Three small gears share the load in a planetary gearbox; please design that gear. At 30,000 gearboxes, we need 90,000 a year.

The sun has 11 teeth with a profile shift of 0.36 and the fixed ring has 46 with a shift of 0.2, both module 0.5 and 20 degrees. The gear turns on a hardened 3.00 mm pin, 7.25 mm from the main axis.

Measured from the thrust washer behind it, the pin starts at 0.4, the sun's teeth end at 6.9 and the carrier's face is at 7.4. In a knock the pin carries 184 N, half of it from each mesh. At the usual 40 rpm of the output, the gear turns about 108 rpm on its pin, in grease. Each mesh should have 0.09 mm of backlash, half of it taken from this gear's teeth.

The space between sun and ring suits (46 - 11) / 2 = 17.5 teeth. I take 17 and shift the profile by 0.2. With the ring's equal shift that meshes at 0.5 x (46 - 17) / 2 = 7.25 mm, and the sun's 0.36 closes the other mesh at the same radius. The teeth are thinned by 0.045 mm for this gear's half of the backlash.

A plain spur gear with a round hole is ideal for pressing and sintering, which makes 90,000 a year without cutting a tooth. It is hardened for wear, and the bore is then honed.

The gear is 7 mm wide, so it uses the sun's full 6.9 mm and keeps 0.4 mm of end play. The 3.03 mm bore runs on the pin with 0.03 clearance. It bears on 6.6 mm of pin: 184 / (3 x 6.6) = 9.3 MPa, light enough for grease without a bush. Between bore and tooth roots 2.2 mm of steel remains.

The part in CadQuery (millimetres):

```python
"""Planet."""

from math import acos, cos, degrees, pi, radians, sin, tan
import cadquery as cq

MODULE = 0.5
PRESSURE_ANGLE = 20
ADDENDUM = 0.95
DEDENDUM = 1.25
BACKLASH = 0.09
PLANET_TEETH = 17
PLANET_SHIFT = 0.2
PLANET_W = 7
PLANET_BORE = 3.03


def polar(r, angle):
    return r * cos(radians(angle)), r * sin(radians(angle))


def gear_outline(teeth, shift, addendum=ADDENDUM, dedendum=DEDENDUM, thinning=BACKLASH / 2):
    """Involute spur teeth with round roots, the first tooth on +x."""
    alpha, pitch_r = radians(PRESSURE_ANGLE), MODULE * teeth / 2
    base_r = pitch_r * cos(alpha)
    tip_r, root_r = pitch_r + MODULE * (shift + addendum), pitch_r + MODULE * (shift - dedendum)
    foot_r, step = max(base_r, root_r), 360 / teeth
    at_base = (pi / 2 + 2 * shift * tan(alpha) - thinning / MODULE) / teeth + tan(alpha) - alpha
    radii = [foot_r + (tip_r - foot_r) * (i / 4) ** 1.5 for i in range(5)]
    flank = [(r, degrees(at_base - tan(acos(base_r / r)) + acos(base_r / r))) for r in radii]
    tooth = [*[(r, -half) for r, half in flank], (tip_r, 0), *flank[::-1], (root_r, step / 2), (foot_r, step - flank[0][1])]
    outline = cq.Workplane("XY").moveTo(*polar(*tooth[0]))
    for middle in (i * step for i in range(teeth)):
        points = [polar(r, middle + angle) for r, angle in tooth]
        for i in range(0, len(points) - 1, 2):
            outline = outline.threePointArc(points[i + 1], points[i + 2])
    return outline.close()


bore = PLANET_BORE

result = (
    gear_outline(PLANET_TEETH, PLANET_SHIFT)
    .extrude(PLANET_W)
    .faces(">Z")
    .workplane(origin=(0, 0, PLANET_W))
    .hole(bore)
)
```
